Inside the flameproof enclosure the pump, valves and electronics sit on two aluminium plates, 8 mm thick. I need the supports that hold these plates above the steel floor, four to a plate and eight a year.

The floor is 12 mm S355 and may not be drilled through. A stiffening rib runs across it under both plates and stands 27 mm high; the plates must clear it. Each plate is held by M8 x 18 screws, put in from above, because there is no access below once the walls are up.

The heavier plate weighs about 25 kg with everything on it. Reckon with jolts of 5 g sideways. It is dry inside, but warm, and everything must be removable for repair.

The rib sets the height: 30 mm leaves 3 mm over its 27 mm. I saw the pads from 20 mm round bar in S235 and weld them to the floor, so no hole goes through the flameproof plate.

Each is tapped M8 from the top. Of the 18 mm screw, 8 mm is in the plate and 10 mm in the pad, so 14 mm of thread is enough. The drill stops at 17 mm and leaves 13 mm of solid steel above the weld. Round the thread the wall is 6 mm.

At 5 g, 25 kg pushes with 1.2 kN, or about 310 N a pad. At 30 mm height that bends the bar with 9.2 N m: 9,200 / (π × 20³ / 32) = 12 MPa. Diameter follows from the thread and not from the load. Round stock needs no aligning when it is welded.

The model, in OpenSCAD:

```openscad
// Chassis pad.

$fn = 96;

PITCH = 1.25;  // M8
CHASSIS_PAD = 30;
PAD_D = 20;
eps = 0.01;

// A tapped hole, and the drilled end under it.
module blind_hole(d, depth) {
    translate([0, 0, -depth])
        cylinder(d = d, h = depth + eps);
    translate([0, 0, -depth - 3])
        cylinder(d = d - PITCH, h = depth + 3 + eps);
}

difference() {
    cylinder(d = PAD_D, h = CHASSIS_PAD);
    translate([0, 0, CHASSIS_PAD])
        blind_hole(8, 14);
}
```
